This piece closes the gap between a round aircraft body (radius 65 mm at the wing's leading edge, 58 at its trailing edge) and the left wing, which ends 97 mm from the centre plane. Positions are aft of the nose and above the body's centre line.

The wing's root starts at 358, 2.5 up, with 211 mm chord, 25 mm thickness and 7.4 mm camber. Two sleeves cross to its face: 16 mm at 438, 9 up, and 10 mm at 515, 7 up. Carbon tubes, 13.8 and 7.8 mm, run through them into the wing and carry the lift. Two tabs on the wing, 14 wide, 19 long and 6 high, reach in at 400 and 465, their undersides 6 up. Each has an M3 thread 85 from the centre plane and is screwed from below, with a 7 mm wave washer under the head. That must hold 8 N outward.

A servo socket, 10.4 × 4.4 × 18 mm, sits in the face at 490, 9 up. A 12 × 6 mm tab with a screw head stands 3.8 mm out of the wing between 522 and 534, 5.8 up. Four a year.

The tubes in the sleeves take the lift, so the fairing only has to shape the air, keep the wing from sliding off and hold a socket. A shell of sintered PA12, 0.8 mm thick at the wing and up to 1.4 mm where it flares to the body, with a 1.2 mm end face is enough, and the powder process forms all its inner pockets at once.

At the wing it has the root's own section. Towards the body it flares out with the square of the distance, so it leaves the wing smoothly and meets the body wide. Its foot is cut to the body with 0.15 mm for glue.

Each tab enters a pocket with 0.3 mm play a side and rests on a 3.5 mm floor, which the M3 screw clamps. A 7.6 mm well lets the screw's head and washer in from below. Sleeves and socket are glued into fitted holes, and a 4.5 mm deep recess clears the small tab and its screw.

CAD program (FreeCAD, mm):

```python
"""Left fairing.

The origin is at the nose, on the body's centre line: x forward, so that places aft of the nose are negative, y to the left wing, z up.
The pod is the aircraft's body; the keeper is the small tab with a screw on the wing's face.
"""

import math
import FreeCAD as App
import Part
from FreeCAD import Vector

WALL = 0.8  # printed skins and ribs
END_RIB = 1.2  # ribs that are glued or screwed to
EDGE = 1.0  # trailing edges
GLUE = 0.15  # bond line
PLAY, SLIP = 0.3, 0.4  # a side: pockets of the tabs; recess of the keeper
LEAD_IN = 0.5
POD_LENGTH, POD_R = 917, 65
NOSE_LENGTH, NOSE_POWER = 316, 0.42  # an ellipse would be 0.5
NOSE_DROOP, NOSE_DROOP_LENGTH = 8, 220
TAIL_R, TAIL_POWER, TAIL_DROOP = 31, 1.8, 20  # slim and low
POD_STATIONS = (0.1, 1, 3, 7, 14, 25, 40, 60, 85, 115, 150, 190, 235, 285, 340, 400, 465, 535, 610, 685, 760, 835, POD_LENGTH)
POD_SEAM = -465
ROOT_Y, TIP_Y = 97, 927
# lead, level, chord, thick, camber, fall
ROOT_FOIL, TIP_FOIL = (-358, 2.5, 211, 25, 7.4, 1.07), (-397, 3, 165, 20, 5.8, 1.07)
CAMBER_AT = 0.3
ROOM_END = 0.95
SPAR_X = -438
SPAR_Z = 9
JOINER_D = 13.8
REAR_X = -515
REAR_Z = 7
REAR_D = 7.8
SLEEVE_WALL = 1
SLEEVE_PLAY = 0.2
SLEEVE_D = JOINER_D + SLEEVE_PLAY + 2 * SLEEVE_WALL
REAR_SLEEVE_D = REAR_D + SLEEVE_PLAY + 2 * SLEEVE_WALL
TAB_X, TAB_SIZE, TAB_Z, TAB_SCREW_Y, TAB_FLOOR = (-400, -465), (14, 19, 6), 6, 85, 3.5  # root tabs
PLUG_X = -490
PLUG_Z = 9
SOCKET_SIZE = (10.4, 4.4, 18)
PLUG_DEPTH = 10
FAIRING_FOOT = 47  # where the fairing would end inside the pod
FAIRING_FLARE, FAIRING_FADE = (60, 70, 17, 37), 0.25  # its growth there: forward, aft, up (twice that at the nose), down; the share of the last that is lost aft
AILERON_X = -531
KEEPER_REACH = 6
KEEPER_WIDTH = 6
KEEPER_THICK = 2
HORN_Y = 455
M3_CLEAR = 3.4


def pod_ring(x):
    """Height of the centre, and radius, of the pod at x."""
    aft = -x
    nose = 1 - (1 - min(aft, NOSE_LENGTH) / NOSE_LENGTH) ** 2
    tail = max(aft - NOSE_LENGTH, 0) / (POD_LENGTH - NOSE_LENGTH)
    droop = NOSE_DROOP * max(1 - aft / NOSE_DROOP_LENGTH, 0) ** 2 + TAIL_DROOP * (max(POD_SEAM - x, 0) / (POD_LENGTH + POD_SEAM)) ** 2
    return -droop, POD_R * nose**NOSE_POWER - (POD_R - TAIL_R) * tail**TAIL_POWER


def pod_body(inset=0.0):
    """The pod as a solid, inset from its skin."""
    rings = []
    for aft in POD_STATIONS:
        level, radius = pod_ring(-aft)
        slope = math.atan((pod_ring(-aft - 0.01)[1] - radius) / 0.01)
        x = -aft - inset * math.sin(slope) if aft < POD_LENGTH else inset - aft
        ring = Part.Wire([Part.makeCircle(max(radius - inset * math.cos(slope), 1))])
        ring.Placement = App.Placement(Vector(x, 0, level), App.Rotation(Vector(0, 1, 0), 90))
        rings.append(ring)
    return Part.makeLoft(rings, True, False, False, 8)


def between(a, b, share):
    return tuple(p + (q - p) * share for p, q in zip(a, b))


def wing_foil(y):
    return between(ROOT_FOIL, TIP_FOIL, (y - ROOT_Y) / (TIP_Y - ROOT_Y))


def heights(foil, x):
    """Height of the mean line, and half the thickness, at x."""
    lead, level, chord, thick, camber, fall = foil
    u = min(max((lead - x) / chord, 0), 1)
    crest = 0.5 / (0.5 + fall)
    half = thick / 2 * math.sqrt(u / crest) * ((1 - u) / (1 - crest)) ** fall + EDGE / 2 * u
    return level + camber * (1 - ((u - CAMBER_AT) / (CAMBER_AT if u < CAMBER_AT else 1 - CAMBER_AT)) ** 2), half


def on_foil(foil, turn):
    """A point of the outline and its outward normal: turn is 0 at the leading edge, 1 at the upper trailing edge, -1 at the lower."""
    def point(t):
        x = foil[0] - foil[2] * t * t
        mean, half = heights(foil, x)
        return Vector(x, 0, mean + math.copysign(half, t))

    along = point(min(turn + 0.01, 1)) - point(max(turn - 0.01, -1))
    return point(turn), Vector(along.z, 0, -along.x).normalize()


def foil_curve(points, slopes):
    """A cubic spline through 25 points, with the given slopes at every eighth."""
    slopes = list(slopes)
    for sweep in range(40):  # settles the slopes between for a continuous curvature
        for k in range(1, 24):
            if k % 8:
                slopes[k] = ((points[k + 1] - points[k - 1]) * 3 - slopes[k - 1] - slopes[k + 1]) * 0.25
    poles = [points[0]]
    for k in range(25):
        before = points[k] - slopes[k] * (1 / 3)
        after = points[k] + slopes[k] * (1 / 3)
        if k % 8:
            poles.append(after * 2 - (points[k + 1] - slopes[k + 1] * (1 / 3)))
        else:
            if k > 0:
                poles.append(before)
            if k < 24:
                poles.append(after)
    poles.append(points[24])
    mults = [4] + [1 if k % 8 else 2 for k in range(1, 24)] + [4]
    curve = Part.BSplineCurve()
    curve.buildFromPolesMultsKnots(poles, mults, [float(k) for k in range(25)], False, 3)
    return curve


def fairing_section(y, inset=0.0):
    """The root foil, flared on its way in to the pod."""
    share = (max(ROOT_Y - y - 1.5 * inset, 0) / (ROOT_Y - FAIRING_FOOT)) ** 2
    forward, aft, up, down = (share * flare for flare in FAIRING_FLARE)
    end = math.sqrt(ROOM_END + (1 - ROOM_END) * min(2 * share, 1)) if inset else 1
    points = []
    for k in range(25):
        turn = end * (1 - k / 12)
        p, n = on_foil(ROOT_FOIL, turn)
        dx = n.x * forward * (n.x > 0) - 0.4 * aft * turn**2
        dz = n.z * (up * (1 + (1 - turn) ** 4) if n.z > 0 else down * (1 - FAIRING_FADE * turn**2))
        points.append(p - n * inset + Vector(dx, y, dz))
    slopes = [points[1] - points[0], *[(after - before) * 0.5 for before, after in zip(points, points[2:])], points[-1] - points[-2]]
    foil = foil_curve(points, slopes)  # top, nose, underside
    reach, taper = Vector(-0.75 * aft - 0.3, 0, 0), Vector(0, 0, 0.04 * aft)  # round cap behind the trailing edge
    cap = Part.BezierCurve()
    cap.setPoles([points[-1], points[-1] + reach + taper, points[0] + reach - taper, points[0]])
    return Part.Wire([foil.toShape(), cap.toShape()])


def fairing_body(inset=0.0):
    outer = ROOT_Y - (END_RIB if inset else 0)
    sections = [fairing_section(outer + (FAIRING_FOOT - inset - outer) * k / 7, inset) for k in range(8)]
    return Part.makeLoft(sections, True, False, False, 8)


INBOARD = Vector(0, -1, 0)
AILERON_Z = round(heights(wing_foil(HORN_Y), AILERON_X)[0], 1)


def bore(x, z, diameter, depth, lead_in=LEAD_IN):
    """A hole inboard from the root, with a lead-in at its mouth."""
    profile = [(0, 1), (diameter / 2 + lead_in, 1), (diameter / 2 + lead_in, 0), (diameter / 2, -lead_in), (diameter / 2, -depth), (0, -depth), (0, 1)]
    face = Part.Face(Part.makePolygon([Vector(x + r, ROOT_Y + h, z) for r, h in profile]))
    return face.revolve(Vector(x, ROOT_Y, z), Vector(0, 1, 0), 360)


def keeper_room(depth, grow=0.0):
    """The keeper's outline, taken inboard from the root."""
    r = KEEPER_WIDTH / 2 + grow
    aft, fore = AILERON_X, AILERON_X + KEEPER_REACH

    def at(x, z):
        return Vector(x, ROOT_Y, AILERON_Z + z)

    outline = Part.Wire([
        Part.LineSegment(at(aft, r), at(fore, r)).toShape(),
        Part.Arc(at(fore, r), at(fore + r, 0), at(fore, -r)).toShape(),
        Part.LineSegment(at(fore, -r), at(aft, -r)).toShape(),
        Part.Arc(at(aft, -r), at(aft - r, 0), at(aft, r)).toShape(),
    ])
    return Part.Face(outline).extrude(INBOARD * depth)


def make_left_fairing():
    (width, length, height), recess = TAB_SIZE, KEEPER_THICK + 2.5

    room = fairing_body(WALL)
    boss = PLUG_DEPTH + 2
    plug_w, plug_h = SOCKET_SIZE[0] + 2.4, SOCKET_SIZE[1] + 2.4
    solids = [
        Part.makeCylinder(SLEEVE_D / 2 + 1.2, boss, Vector(SPAR_X, ROOT_Y, SPAR_Z), INBOARD),
        Part.makeCylinder(REAR_SLEEVE_D / 2 + 1.2, boss, Vector(REAR_X, ROOT_Y, REAR_Z), INBOARD),
        Part.makeBox(plug_w, boss, plug_h, Vector(PLUG_X - plug_w / 2, ROOT_Y - boss, PLUG_Z - plug_h / 2)),
        keeper_room(recess + WALL, SLIP + WALL),
    ]
    for x in TAB_X:
        solids.append(Part.makeBox(width + 3, length + 1.5, TAB_FLOOR + height + 1.5, Vector(x - (width + 3) / 2, ROOT_Y - length - 1.5, TAB_Z - TAB_FLOOR)))
        solids.append(Part.makeCylinder(4.8, 30, Vector(x, TAB_SCREW_Y, TAB_Z - 30)))
    for solid in solids:
        room = room.cut(solid)

    socket_w, socket_h = SOCKET_SIZE[0] + 2 * GLUE, SOCKET_SIZE[1] + 2 * GLUE
    tools = [
        room,
        pod_body(-GLUE),
        bore(SPAR_X, SPAR_Z, SLEEVE_D + 2 * GLUE, 20),
        bore(REAR_X, REAR_Z, REAR_SLEEVE_D + 2 * GLUE, 20),
        keeper_room(recess, SLIP),  # room for the keeper and its screw
        Part.makeBox(socket_w, 2 * SOCKET_SIZE[2], socket_h, Vector(PLUG_X - socket_w / 2, ROOT_Y - SOCKET_SIZE[2], PLUG_Z - socket_h / 2)),
    ]
    for x in TAB_X:
        tools.append(Part.makeBox(width + 2 * PLAY, 2 * (length + PLAY), height + PLAY, Vector(x - width / 2 - PLAY, ROOT_Y - length - PLAY, TAB_Z)))
        floor = TAB_Z - TAB_FLOOR
        tools.append(Part.makeCylinder(3.8, 30, Vector(x, TAB_SCREW_Y, floor - 30)))
        tools.append(Part.makeCylinder(M3_CLEAR / 2, 2 * TAB_FLOOR + 1, Vector(x, TAB_SCREW_Y, floor - TAB_FLOOR - 0.5)))
    fairing = fairing_body()
    for tool in tools:
        fairing = fairing.cut(tool)
    return fairing


result = make_left_fairing()
Part.show(result)
```
